A balance beam reads tilt as mass unless its centre of gravity lies level with its pivot. As built, this beam is low by about 140 g mm. Two of these parts, jammed against each other on an upright M3 stud, bring it up and must hold their setting for years. The stud's free length runs from 12 to 52 mm above the pivot, and the pair should end up near 37 mm, with room to adjust both ways. On the way down the stud passes an opening whose sides are 11 mm from its axis. We want to set the balance within about 1 g mm. A strong magnet stands 44 mm away, so nothing here may be magnetic. Count on 40 a year.

At 37 mm above the pivot, 140 g mm asks for 3.8 g, or 1.9 g each. Brass C360 is dense, non-magnetic and turns cleanly. A disc 9 mm across and 4 mm thick with an M3 thread through it weighs 224 mm³ × 8.5 mg = 1.9 g. It passes the opening with 6.5 mm to spare.

One turn on the 0.5 mm pitch moves the pair's moment by 3.8 × 0.5 = 1.9 g mm, so half a turn reaches the wanted 1 g mm. The 4 mm thickness gives eight turns of thread, enough to jam the two discs firmly.

Each is turned from bar, drilled, tapped and parted off, with 0.3 mm chamfers. I leave the rim plain and round, so the weight stays balanced about the stud at every angle. It has to be held by fingers or soft pliers.

The part in FreeCAD (millimetres):

```python
"""Trim weight."""

import FreeCAD as App
import Part
from FreeCAD import Vector

POISE_D = 9
POISE_T = 4
edge = 0.3
tap = 3

poise = Part.makeCylinder(POISE_D / 2, POISE_T)
rims = [e for e in poise.Edges if isinstance(e.Curve, Part.Circle)]
poise = poise.makeChamfer(edge, rims)

hole = Part.makeCylinder(tap / 2, POISE_T + 2, Vector(0, 0, -1))

result = poise.cut(hole)
Part.show(result)
```
